Each conveyor strand of a pallet shuttle stands on two short supports, and we need 240 of them a year. The support sits on a flat steel foot, the datum, which has two holes for countersunk M8 screws 52 mm apart across the strand. It fits inside a downward-open channel 88 mm wide, whose sides each have two 11 mm holes, 36 mm apart along the strand and 36 mm above the foot. On top, at 47 mm, it carries a plastic chain slider 60 mm long with two M6 screws 44 mm apart across. A pallet at the strand's end presses down with 6 kN; when the shuttle runs into an end buffer, the strand is pushed sideways with 4.5 kN per support, about 200 mm above the foot. It stands in a dry indoor hall.

The sideways push governs: 4.5 kN x 0.2 m = 0.9 kN m tries to tear the support off its foot. A solid block takes this without welding, and it also keeps the channel's sides from being drawn together by their bolts.

I saw it from 6061-T6 bar, 60 x 88 x 47 mm. At 0.64 kg it is a third of the weight of steel and quick to tap. The 88 mm width fills the channel.

Tilting about the block's edge, the far M8 screw is 70 mm away and the near one 18 mm. The far one takes about 12 kN. Its thread is 18 mm deep, more than twice its diameter, because aluminium threads are weaker than the screw. The M10 threads in both sides are 21 mm deep, and the M6 threads on top 15 mm. The side holes lie 18 mm off the middle, so they pass clear of the upright ones.

CAD program (CadQuery, mm):

```python
"""Riser."""

import cadquery as cq

BOTH = (-1, 1)
PITCH = {3: 0.5, 4: 0.7, 5: 0.8, 6: 1, 8: 1.25, 10: 1.5, 12: 1.75, 14: 2, 16: 2}
CORE = {3: 2.5, 4: 3.3, 5: 4.2, 6: 5, 8: 6.8, 10: 8.5, 12: 10.2, 14: 12}
DECK_Z = 360
BEAM_W = 96
BEAM_T = 4
RISER_W = 60
RISER_TOP = 427
RISER_BOLTS = (-18, 18)
RISER_BOLT_Z = 416
FOOT_T = 20
FOOT_SCREWS = (-26, 26)
SLIDER_SCREWS = (-22, 22)


def holes(body, d, depth, points, origin, way):
    """Holes from a face that looks along way."""
    face = cq.Workplane(cq.Plane(origin, (1, 0, 0), way))
    return body.copyWorkplane(face).pushPoints(points).hole(d, depth)


def tapped(body, size, depth, points, origin, way):
    """Blind threads, drilled three pitches deeper."""
    body = holes(body, size, depth, points, origin, way)
    return holes(body, CORE[size], depth + 3 * PITCH[size], points, origin, way)


w, high = BEAM_W / 2 - BEAM_T, RISER_TOP - DECK_Z - FOOT_T
riser = cq.Workplane("XY").box(RISER_W, 2 * w, high, centered=(True, True, False))
for s in BOTH:
    riser = tapped(
        riser, 10, 21, [(x, 0) for x in RISER_BOLTS],
        (0, s * w, RISER_BOLT_Z - DECK_Z - FOOT_T), (0, s, 0),
    )
riser = tapped(riser, 8, 18, [(0, y) for y in FOOT_SCREWS], (0, 0, 0), (0, 0, -1))
riser = tapped(riser, 6, 15, [(0, y) for y in SLIDER_SCREWS], (0, 0, high), (0, 0, 1))

result = riser
```
